The extraction duct of a customer's workshop has to be connected to the roof of a welding cabin. This part stands on the roof's 2 mm steel sheet, centred over a 190 mm hole, and takes a flexible duct of 200 mm bore with its band clamp, which needs at least 50 mm of straight length. Up to 800 m³/h of warm fume is drawn through it. The duct may be tugged when it is fitted. Above the sheet there is 400 mm of free height. One per cabin, twelve a year.

A short piece of tube is all the duct needs, and at twelve a year it is sawn from thin-walled S235 tube, with no tooling. The outside is 200 mm to suit the duct. The wall is 2 mm, like the sheet it is welded to, so both heat evenly.

The bore is 196 mm and the hole in the roof 190. The tube therefore stands wholly on the sheet, with a 3 mm ledge inside, and small errors in placing it don't open a gap. At 800 m³/h the air moves through the bore at 0.222/0.0302 = 7.4 m/s.

The length is 80 mm. The clamp takes 50, and the other 30 keeps it above the weld and gives fingers room. The sawn ends would cut a flexible duct, so the piece is tumbled before it is welded and powder coated with the sheet.

The part in FreeCAD (millimetres):

```python
"""Fume spigot."""

import FreeCAD as App
import Part
from FreeCAD import Vector

SKIN = 2
VENT_D = 200
SPIGOT_H = 80

outer = Part.makeCylinder(VENT_D / 2, SPIGOT_H)
bore = Part.makeCylinder(VENT_D / 2 - SKIN, SPIGOT_H)

result = outer.cut(bore)
Part.show(result)
```
